- One of a pair of side plates that form the upper arm of a hydraulic manipulator.
- Shoulder axis at (0, 0), x along the arm, y up. All pivots are 30 mm pins:
  - elbow at (700, 0)
  - cylinder that lifts this arm at (480, 0)
  - cylinder that bends the elbow at (227, 83)
- Two spacers with M12 threads join the pair at (150, 28) and (535, 8).
- Cylinders and joints move between the plates, in a 116 mm gap.
- Overload: the lifting cylinder yields at 19.2 kN. The pair then carries 1.5 kN·m of bending at x = 480.
- Every kilogram here is lost from the payload.
- Sea water, 1,000 m.
- 12 plates a year.

Bending peaks at the lifting cylinder's pin, and the hole is there too. In 20 mm 6061 plate the section is about 97 mm deep, less the 30 mm hole. Half of 1.5 kN·m gives about 37 MPa there, and the pin bears with 9.6 kN / (30 × 20) = 16 MPa. That leaves room to save weight.

Four pockets, 5 mm deep from each face, leave a 10 mm web inside full-thickness rims and take off about 0.8 kg. Metal stays full round every pin and spacer hole. Because both faces are alike, the same plate serves left and right.

The upper edge rises in a hump to reach the elbow cylinder's pin, 83 mm above the arm's axis, and falls again toward the elbow.

The outline is laser-cut, the pockets are milled and the four pin holes reamed, since their distances set the joints' geometry. Hard sea duty calls for anodising.

The model, in CadQuery:

```python
"""Upper arm plate."""

from math import cos, radians, sin
import cadquery as cq

HEAVY = 20
PIN = 30
REACH = 480
ELBOW_ANCHOR = 170
UPPER_ARM = 700
UPPER_STAYS = [(150, 28), (535, 8)]


def polar(radius, angle, about=(0, 0)):
    return about[0] + radius * cos(radians(angle)), about[1] + radius * sin(radians(angle))


def outline(thickness, *corners):
    """A polygon plate; each corner's third number is the radius it is rounded to."""
    body = cq.Workplane("XY").polyline([c[:2] for c in corners]).close().extrude(thickness)
    for x, y, radius in corners:
        body = body.edges("|Z").edges(cq.selectors.NearestToPointSelector((x, y, thickness / 2))).fillet(radius)
    return body


def clear(d):
    return {3: 3.4, 5: 5.5, 8: 9, 10: 11, 12: 13.5, 16: 17.5}[d]


def link_plate(length, anchor, stays, pockets):
    """A side plate of an upper arm, pocketed on both faces, with a hump for the next joint's cylinder."""
    plate = outline(HEAVY, (-40, -30, 36), (length + 36, -30, 30), (length + 36, 40, 30), (length - 135, 48, 100), (anchor[0], anchor[1] + 40, 70), (-40, 44, 36))
    for corners in pockets:
        pocket = cq.Workplane("XY").polyline(corners).close().extrude(5).edges("|Z").fillet(9)
        for z in (0, HEAVY - 5):
            plate = plate.cut(pocket.translate((0, 0, z)))
    return (
        plate.faces(">Z").workplane(origin=(0, 0, HEAVY))
        .pushPoints([(0, 0), (REACH, 0), (length, 0), anchor]).hole(PIN)
        .pushPoints(stays).hole(clear(12))
    )


ELBOW_ANCHOR_AT = polar(REACH, ELBOW_ANCHOR, (UPPER_ARM, 0))

pockets = [[(40, -16), (125, -16), (125, 76), (40, 52)], [(175, -16), (300, -16), (300, 50), (175, 50)],
           [(315, -16), (440, -16), (440, 60), (315, 88)], [(565, -16), (660, -16), (660, 29), (565, 33)]]

result = link_plate(UPPER_ARM, ELBOW_ANCHOR_AT, UPPER_STAYS, pockets)
```
